A robot's track is driven by two toothed discs side by side, and this is the one nearer the motor. It gets its torque from the outer disc through three M3 standoffs on a 16 mm circle, and a 9.5 mm hub passes through its middle without driving it. The plastic track has 9.3 mm pitch, hinge barrels 3.6 mm in diameter and tooth windows 2.8 mm wide across the track. One turn must move it 130 mm. The track runs slack, with a friction of at least 0.12 on the teeth, and must neither climb them under pull nor jam when the motor brakes. A stalled motor pulls with 43 N, which may all fall on one tooth. Make 2,000 a year, for dusty floors.

130 mm a turn at 9.3 mm pitch means 14 teeth, with a pitch radius of 20.9 mm. The disc is laser cut from 2 mm 5052-H32, which leaves 0.4 mm either side in the track's windows, and tumbled so that its edges spare the plastic.

A slack track climbs if the flanks lean too far. These are cut at 10 degrees to the tooth's middle line, which leaves 6.5 degrees to the pull where a barrel bears. A friction of 0.12 is enough to hold it down. The root radius of 18.9 mm is 0.2 mm under the barrels' seat, and the tips are rounded, so links drop in freely under braking.

The tooth is about 3.6 mm wide at its root. With 43 N acting 2 mm above it, the stress is 86 / (2 x 3.6² / 6) = 20 MPa.

The 9.8 mm bore only centres the disc loosely on the hub; three 3.4 mm holes take the standoff screws. Three curved windows lighten it.

The model, in build123d:

```python
"""Inner sprocket disc."""

import functools
import math
from build123d import *

T = 2  # sheet thickness
M3_HOLE = 3.4
PITCH = 9.3
BOLT_CIRCLE = 16
RIM_R, WAIST_R = 14.5, 14  # a window's outer and inner arc
WINDOW_BLUNT, WINDOW_TIP = (2.4, -27), (1.2, -108)  # end radius, angle from a screw
TEETH, TOOTH_TIP_R, TOOTH_TIP_W, TIP_FILLET = 14, 23, 2.2, 0.8  # the tips reach through the links to the tread
ROOT_R, ROOT_FILLET = 18.9, 1  # a little under pitch, so that links drop in freely from the slack side when the motor brakes
FLANK = 10  # 6.5 degrees to the pull: from a friction of 0.12 the pull can't lift a link, however slack the track is
PITCH_R = PITCH / 2 / math.sin(math.pi / TEETH)
DRIVE_HUB_D = 9.5
DISC_PLAY = 0.3


def polar(radius, angle, centre=(0, 0)):
    return centre[0] + radius * math.cos(math.radians(angle)), centre[1] + radius * math.sin(math.radians(angle))


def bearing_to(a, b):
    return math.degrees(math.atan2(b[1] - a[1], b[0] - a[0]))


def meeting(a, from_a, b, from_b):
    """The point at those distances from a and b, to the right of a-b."""
    span = math.dist(a, b)
    return polar(from_a, bearing_to(a, b) - math.degrees(math.acos((from_a**2 + span**2 - from_b**2) / (2 * from_a * span))), a)


def wheel_window():
    """A curved drop, blunt beside one screw and pointed at the next."""
    (blunt_r, blunt_at), (tip_r, tip_at) = WINDOW_BLUNT, WINDOW_TIP
    blunt, tip = polar(RIM_R - blunt_r, blunt_at), polar(RIM_R - tip_r, tip_at)
    waist = meeting(blunt, WAIST_R + blunt_r, tip, WAIST_R + tip_r)
    a, b = (polar(WAIST_R, bearing_to(waist, end), waist) for end in (blunt, tip))
    with BuildSketch() as window:
        with BuildLine():
            ThreePointArc(polar(RIM_R, tip_at), polar(RIM_R, (blunt_at + tip_at) / 2), polar(RIM_R, blunt_at))
            ThreePointArc(polar(RIM_R, blunt_at), polar(blunt_r, blunt_at + 90, blunt), a)
            RadiusArc(a, b, WAIST_R)
            ThreePointArc(b, polar(tip_r, tip_at - 90, tip), polar(RIM_R, tip_at))
        make_face()
    return window.sketch


def spoked(outline):
    """A disc of that outline with three windows and three screw holes."""
    window = wheel_window()
    with BuildPart() as disc:
        with BuildSketch():
            add(outline)
            with PolarLocations(0, 3):
                add(window, mode=Mode.SUBTRACT)
        extrude(amount=T)
        with PolarLocations(BOLT_CIRCLE / 2, 3):
            Hole(M3_HOLE / 2)
    return disc.part


@functools.cache
def toothed_disc():
    """A tooth stands on +x; the links' barrels lie on the root circle and bear on straight flanks."""
    depth = TOOTH_TIP_R - ROOT_R + T  # the flanks start inside the root circle
    tip, foot = TOOTH_TIP_W / 2, TOOTH_TIP_W / 2 + depth * math.tan(math.radians(FLANK))
    with BuildSketch() as teeth:
        Circle(ROOT_R)
        with PolarLocations(TOOTH_TIP_R, TEETH):
            Polygon((-depth, -foot), (0, -tip), (0, tip), (-depth, foot), align=None)
        fillet([v for v in teeth.vertices() if math.hypot(v.X, v.Y) < PITCH_R], ROOT_FILLET)
        fillet([v for v in teeth.vertices() if math.hypot(v.X, v.Y) > TOOTH_TIP_R], TIP_FILLET)
    return spoked(teeth.sketch)


blank = toothed_disc()
with BuildPart() as disc:
    add(blank)
    Hole((DRIVE_HUB_D + DISC_PLAY) / 2)

result = disc.part
```
